Between two fork cheeks 59 mm apart, this body swings about a robot's bend axis and carries its twist drive, 800 a year, with 78 mm of radius free round the point where the two axes cross, from which all distances count. On one side the bend unit's 36 mm output, inside a 50 mm housing that ends at 23 mm, meets it at 19 mm with eight M3 screws on a 28 mm circle; on the other a bearing ring 37 mm across lies from 20.5 to 27.5 mm and must float; the twist unit (52 mm flange, six M3 on 46 mm) sits 38 mm out on the twist axis. From each unit's face a 3 mm dowel stands out 4 mm, on the screws' circle and midway between two of them. Two greased 20-tooth mitre gears of module 1 mesh inside, bend torque peaks at 29 N m, and spray and water must stay out.

The body is two crossed cylinders: a barrel 68 mm across on the bend axis and a nose 56 mm across on the twist axis. Sand-cast A356 gives both with little to cut away, and the bores are machined from three sides.

The barrel is 55 mm long, 2 mm clear of each cheek. Grooves hold two lip seals, one of which runs on the bend unit's housing.

A 5 mm web takes the bend unit's output. The peak of 29 N m on a 14 mm radius is 2.1 kN, or 260 N for each M3 screw. The screws go in from the gear room. Its bore is 34.5 mm because the heads on the 28 mm circle reach 33.5 mm.

The bearing's seat is 0.02 mm over the ring and 0.5 mm deeper, so the ring can float. Two M6 ports on opposite sides, each with a 3 mm way inward, let grease in and air out.

The model, in FreeCAD:

```python
"""Wrist body."""

import math

import FreeCAD as App
import Part
from FreeCAD import Vector

DRAFT = 1.2
SLOPE = math.tan(math.radians(DRAFT))
STOCK = 2  # on cast faces that are machined
LEAD = 0.5
DOWEL_OUT = 4
SCRIBE = 1  # depth of a V-groove
PITCH = {3: 0.5, 6: 1}
CLEARANCE = {3: 3.4}
FLANGE_5, BODY_5, PILOT_5, LENGTH_5 = 4, 50, 36, 20
OUT_BOLTS_5 = 28
FLANGE_6, BOLTS_6 = 52, 46
END_GAP = 0.5  # by this much the floating bearing's seat is deeper than its ring
RING_PLAY = 0.02
WRIST_BEARING = (25, 28.8, 37, 7)
WRIST_SEAL = (48, 3)
SEAT_5 = 35
BARREL = 68
BARREL_FACE = 27.5
NOSE = 56
NOSE_END = 41
SEAT_6, WRIST_WEB, WRIST_ROOM = 38, 14, 34.5
OUTPUT_5 = SEAT_5 + FLANGE_5 - LENGTH_5

X, Y, Z = Vector(1, 0, 0), Vector(0, 1, 0), Vector(0, 0, 1)


def ring(circle, count, start=0):
    angles = [math.radians(start + k * 360 / count) for k in range(count)]
    return [(circle / 2 * math.cos(a), circle / 2 * math.sin(a)) for a in angles]


def spun(points, axis, out, centre=Vector(0, 0, 0)):
    """A solid of revolution about an axis through (diameter, height) points, drawn on the side out."""
    corners = [centre + axis * h + out * (d / 2) for d, h in points]
    return Part.Face(Part.makePolygon(corners + corners[:1])).revolve(centre, axis, 360)


def blind_hole(d, depth, drill, deep, centre, axis):
    """A tapped or reamed hole with the drill before it; the axis points out of the part."""
    tip = deep + drill / 2 * math.tan(math.radians(20))
    return spun([(0, 1), (d, 1), (d, -depth), (drill, -depth), (drill, -deep), (0, -tip)], axis, Y, centre)


def tapped(m, depth, centre, axis):
    return blind_hole(m, depth, m - PITCH[m], depth + 3 * PITCH[m], centre, axis)


def reamed(d, depth, centre, axis):
    return blind_hole(d, depth, d - 0.2, depth + 1, centre, axis)


def seal_groove(seal, y):
    """The groove of a seal, from y towards +y."""
    across, depth = seal
    return spun([(across - 6.4, y), (across, y), (across, y + depth), (across - 6.4, y + depth)], Y, Z)


def slot(start, end, y, r):
    """A wire with round ends, lying along X at height y."""
    return Part.Wire([
        Part.Arc(Vector(start, y, r), Vector(start - r, y, 0), Vector(start, y, -r)).toShape(),
        Part.LineSegment(Vector(start, y, -r), Vector(end, y, -r)).toShape(),
        Part.Arc(Vector(end, y, -r), Vector(end + r, y, 0), Vector(end, y, r)).toShape(),
        Part.LineSegment(Vector(end, y, r), Vector(start, y, r)).toShape(),
    ])


# barrel with draft to both sides of the parting plane y = 0, and the nose
half = BARREL_FACE + STOCK
end = BARREL - 2 * half * SLOPE
barrel = spun([(0, -half), (end, -half), (BARREL, 0), (end, half), (0, half)], Y, Z)
nose_top = NOSE_END + STOCK + 2
nose = spun([(0, 8), (NOSE - 2, 8), (NOSE, nose_top), (0, nose_top)], Z, Y)

# sides and nose faced
faced = Part.makeBox(BARREL + 2, 2 * BARREL_FACE, BARREL + NOSE_END,
                     Vector(-BARREL / 2 - 1, -BARREL_FACE, -BARREL))
body = barrel.fuse(nose).common(faced)

cuts = []

# pilot and room of reducer 5
room = BODY_5 + 1
cuts.append(spun([
    (0, OUTPUT_5), (PILOT_5, OUTPUT_5), (PILOT_5, OUTPUT_5 + 2 - LEAD), (PILOT_5 + 2 * LEAD, OUTPUT_5 + 2),
    (room, OUTPUT_5 + 2), (room, BARREL_FACE), (0, BARREL_FACE),
], Y, Z))

# gear room and seat of the floating bearing
seat = WRIST_BEARING[2] + RING_PLAY
shoulder = WRIST_BEARING[3] + END_GAP - BARREL_FACE
cuts.append(spun([
    (0, WRIST_WEB), (WRIST_ROOM, WRIST_WEB), (WRIST_ROOM, shoulder), (seat, shoulder),
    (seat, LEAD - BARREL_FACE), (seat + 2 * LEAD, -BARREL_FACE), (0, -BARREL_FACE),
], Y, Z))

# reducer 5: screws and dowel
web = OUTPUT_5 - WRIST_WEB
for x, z in ring(OUT_BOLTS_5, 8):
    cuts.append(Part.makeCylinder(CLEARANCE[3] / 2, web, Vector(x, WRIST_WEB, z), Y))
for x, z in ring(OUT_BOLTS_5, 1, 22.5):
    cuts.append(Part.makeCylinder(3 / 2, web, Vector(x, WRIST_WEB, z), Y))

# way of the mitre gear and seat of reducer 6
cuts.append(spun([
    (0, 10), (24, 10), (24, SEAT_6), (FLANGE_6, SEAT_6),
    (FLANGE_6, NOSE_END - LEAD), (FLANGE_6 + 2 * LEAD, NOSE_END), (0, NOSE_END),
], Z, Y))

# reducer 6: screws and dowel
for x, y in ring(BOLTS_6, 6):
    cuts.append(tapped(3, 6, Vector(x, y, SEAT_6), Z))
for x, y in ring(BOLTS_6, 1, 30):
    cuts.append(reamed(3, DOWEL_OUT + 1, Vector(x, y, SEAT_6), Z))

# grooves of the seals
cuts.append(seal_groove(WRIST_SEAL, -BARREL_FACE))
cuts.append(seal_groove(WRIST_SEAL, OUTPUT_5 + 2 - WRIST_SEAL[1]))

# zero mark
cuts.append(Part.makeLoft([
    slot(BARREL / 2 - 4, BARREL / 2 + 1, BARREL_FACE + SCRIBE, 2 * SCRIBE + 0.02),
    slot(BARREL / 2 - 4, BARREL / 2 + 1, BARREL_FACE - SCRIBE, 0.02),
], True, True))

# grease fill and vent, grease way
for axis in (X, -X):
    cuts.append(tapped(6, 8, axis * (BARREL / 2), axis))
cuts.append(Part.makeCylinder(3 / 2, BARREL, Vector(-BARREL / 2, 0, 0), X))

for tool in cuts:
    body = body.cut(tool)

result = body.removeSplitter()
Part.show(result)
```
